On a ceiling-hung robot arm, one side of the cast shoulder is open for assembly and needs a closing piece whose outside carries on the shoulder's flowing skin. With the level shoulder axis as datum, the flat rim ends below in a half round of about R104 and runs up to 219 above the axis. It has M4 tapped holes at 98.5 before, behind and below the axis; at 119 above it, 63.5 forward and 110.5 back; and at 194 above it, 17 forward and 67 back. A gasket 0.8 thick lies between. Inside, a cable clamp turns with the arm and reaches 42 over the rim, within 80 of the axis. The fixed base lies 1.5 above the upper end, and the shoulder turns past it. Coolant mist must stay out, and the piece comes off for service. 400 a year.

The skin is curved in both directions and must meet a cast neighbour, so this is a sand casting in A356, painted like the shoulder. At 400 a year a pattern is cheaper than a pressing tool or carving from solid.

The wall is 4. The crown stands 52 over the cover's own rim, which leaves about 7 between its inside and the turning clamp. The shallow upper end is left solid.

Five bosses with 1.5° of draft stand inside for the screws round the deep part, which clamp 22 of metal. The two screws at the top pass through the solid end and clamp only 10, since the cover is shallower there. All heads sit in 9 mm scallops that are cut down through the skin. The three on the half round lie within it; the four higher ones stand up to 1 proud at their outer edges. Only the rim and the upper end are milled. The rim is faced from 2 mm of stock, to give the gasket a flat seat. The upper end turns 1.5 below the base, and a sand casting about 320 long can be out by that much, so as cast it could rub. This end has at least 2 mm of stock too, and is milled square to the rim, in one holding with the rim and the screw holes, which place it on the shoulder.

CAD program (FreeCAD, mm):

```python
"""Shoulder cover, where it stands on the shoulder: X points forward, Z down from the ceiling, and the cover bulges toward -Y.

The level shoulder axis runs along Y at X = 25, Z = 278. The cover's rim lies at Y = -111.8.
"""

import math

import FreeCAD as App
import Part
from FreeCAD import Vector

CLEARANCE = 4.5  # the cover's screws are M4
HEAD_ROOM = 9
STOCK = 2


def drill(shape, screws, above):
    """Takes the counterbores and clearance holes of a set of screws out of the shape."""
    spots, grip = screws
    seats = [Vector(x, SHOULDER_SEAM - grip, z) for x, z in spots]
    shape = shape.cut([Part.makeCylinder(HEAD_ROOM / 2, above, seat, Vector(0, -1, 0)) for seat in seats])
    return shape.cut([Part.makeCylinder(CLEARANCE / 2, grip, seat, Vector(0, 1, 0)) for seat in seats])


def face_off(shape, *planes):
    """Takes away all that stands over the planes, each given by a point and its normal."""
    for point, normal in planes:
        box = Part.makeBox(1600, 1600, 400, Vector(-800, -800, 0))
        box.Placement = App.Placement(point, App.Rotation(Vector(0, 0, 1), normal))
        shape = shape.cut(box)
    return shape


def posts(y, spots, d, height, draft=0.0):
    """Round bosses that stand toward -Y, and widen with height by the draft."""
    grow = height * math.tan(math.radians(draft))
    return [Part.makeCone(d / 2, d / 2 + grow, height, Vector(x, y, z), Vector(0, -1, 0)) for x, z in spots]


J2_FORWARD, J2_DOWN = 25, 278
COVER_WALL = 4
GASKET = 0.8  # sheet of 1, squeezed by the set torque of its screws
SHOULDER_ROWS = [(54, 0, 132, 101, 75, 60, 110, 129, 26), (95, 0, 121, 91, 101, 62, 127, 138, 19), (130, 0, 111, 87, 125, 62, 144, 151, 12),
                 (165, 2, 101, 91, 140, 67, 158, 161, 8), (205, 10, 103, 97, 146, 74, 163, 164, 6), (245, 22, 107, 101, 146, 80, 164, 164, 6),
                 (J2_DOWN, J2_FORWARD, 110, 102, 146, 81, 164, 164, 6)]
SHOULDER_TOP, SHOULDER_SEAM = 58.5, -111
# places in X and Z, and the grip up from the seam
SHOULDER_COVER_SCREWS = ([(-85.5, 159), (88.5, 159), (J2_FORWARD + 197 / 2, J2_DOWN), (J2_FORWARD, J2_DOWN + 197 / 2), (J2_FORWARD - 197 / 2, J2_DOWN)], 22 + GASKET)
SHOULDER_TOP_SCREWS = ([(-42, 84), (42, 84)], 10 + GASKET)
SECTIONS = 30  # in each loft


def corner(before, at, after, length):
    """Three control points that round a corner over that length."""
    return [at + (before - at).normalize() * length, at, at + (after - at).normalize() * length]


def smooth(net):
    """The cubic curve that follows a net of control points, from its second point to its last but one."""
    start = (net[0] + net[1] * 4 + net[2]) / 6
    end = (net[-3] + net[-2] * 4 + net[-1]) / 6
    poles = [start, (net[1] * 2 + net[2]) / 3, *net[2:-2], (net[-3] + net[-2] * 2) / 3, end]
    knots = [float(k) for k in range(len(net) - 2)]
    mults = [4] + [1] * (len(knots) - 2) + [4]
    curve = Part.BSplineCurve()
    curve.buildFromPolesMultsKnots(poles, mults, knots, False, 3)
    return curve.toShape()


def half_section(row, way):
    """The front (way 1) or rear half of a link's outline, from crown to crown."""
    place, middle, depth, flank, flank_y, face, face_y, crown, blend = row
    a, b, c, d = Vector(depth, 0, 0), Vector(flank, flank_y, 0), Vector(face, face_y, 0), Vector(0, crown, 0)
    quarter = [*corner(a, b, c, blend), *corner(b, c, d, blend), d]
    quarter.append(Vector(-quarter[-2].x, quarter[-2].y, 0))
    net = [Vector(p.x, -p.y, 0) for p in quarter[::-1]] + [a] + quarter
    return smooth([Vector(middle + way * p.x, way * p.y, place) for p in net])


def even(rows):
    """Rows at even steps, on curves that pass through the given ones and never overshoot them. They run out square to the last row."""
    steps = [b[0] - a[0] for a, b in zip(rows, rows[1:])]
    rates = [[(v - u) / h for u, v in zip(a, b)] for a, b, h in zip(rows, rows[1:], steps)]
    slopes = [rates[0]]
    slopes += [[2 * p * q / (p + q) if p * q > 0 else 0 for p, q in zip(a, b)] for a, b in zip(rates, rates[1:])]
    slopes.append([1] + [0] * (len(rows[0]) - 1))
    out = []
    for i in range(SECTIONS):
        s, k = i * sum(steps) / (SECTIONS - 1), 0
        while k < len(steps) - 1 and s > steps[k]:
            s, k = s - steps[k], k + 1
        t, h = s / steps[k], steps[k]
        out.append([(1 + 2 * t) * (1 - t) ** 2 * a + t * (1 - t) ** 2 * h * p + t * t * (3 - 2 * t) * b + t * t * (t - 1) * h * q
                    for a, b, p, q in zip(rows[k], rows[k + 1], slopes[k], slopes[k + 1])])
    return out


def inset(rows, wall):
    """The rows of the room that lies a wall inside."""
    near = [(rows[max(k - 1, 0)], rows[min(k + 1, len(rows) - 1)]) for k in range(len(rows))]
    walls = [wall * math.hypot(1, max(abs(b[1] - a[1]) + abs(b[2] - a[2]), abs(b[7] - a[7])) / (b[0] - a[0])) for a, b in near]
    return [(s, m, a - w, b - w, by - 0.45 * w, c - 0.45 * w, cy - w, d - w, r * (1 - w / 60)) for (s, m, a, b, by, c, cy, d, r), w in zip(rows, walls)]


def link_body(rows):
    """A smooth solid through the rows. The last row swings half a turn about its level axis and closes the body."""
    wires = [Part.Wire([half_section(row, 1), half_section(row, -1)]) for row in even(rows)]
    solid = Part.makeLoft(wires, True, False, False, 8)
    rim = half_section(rows[-1], 1)
    chord = Part.LineSegment(rim.valueAt(rim.LastParameter), rim.valueAt(rim.FirstParameter)).toShape()
    half = Part.Face(Part.Wire([rim, chord]))
    end = half.revolve(Vector(rows[-1][1], 0, rows[-1][0]), Vector(0, -1, 0), 180)
    return solid.fuse(end)


def shoulder_cover_casting():
    """Its outside, and what the core forms."""
    rim = SHOULDER_SEAM - GASKET + STOCK
    cover = face_off(
        link_body(SHOULDER_ROWS),
        (Vector(0, rim, 0), Vector(0, 1, 0)),
        (Vector(0, SHOULDER_SEAM - 16, SHOULDER_TOP - STOCK), Vector(0, -0.04, -1)),  # the upper end has draft, and its full stock even at the outer edge
    )
    room = face_off(
        link_body(inset(SHOULDER_ROWS, COVER_WALL)),
        (Vector(0, rim + 1, 0), Vector(0, 1, 0)),
        (Vector(0, SHOULDER_SEAM, 90), Vector(0, -0.5, -1)),
    )
    room = room.cut(posts(rim + 2, SHOULDER_COVER_SCREWS[0], 11, 60, 1.5))
    return cover, room


def make_shoulder_cover():
    outside, room = shoulder_cover_casting()
    cover = outside.cut(room)
    # the rim, and the upper end square to it
    cover = face_off(
        cover,
        (Vector(0, SHOULDER_SEAM - GASKET, 0), Vector(0, 1, 0)),
        (Vector(0, 0, SHOULDER_TOP), Vector(0, 0, -1)),
    )
    cover = drill(cover, SHOULDER_COVER_SCREWS, 30)
    return drill(cover, SHOULDER_TOP_SCREWS, 20)


result = make_shoulder_cover()
Part.show(result)
```
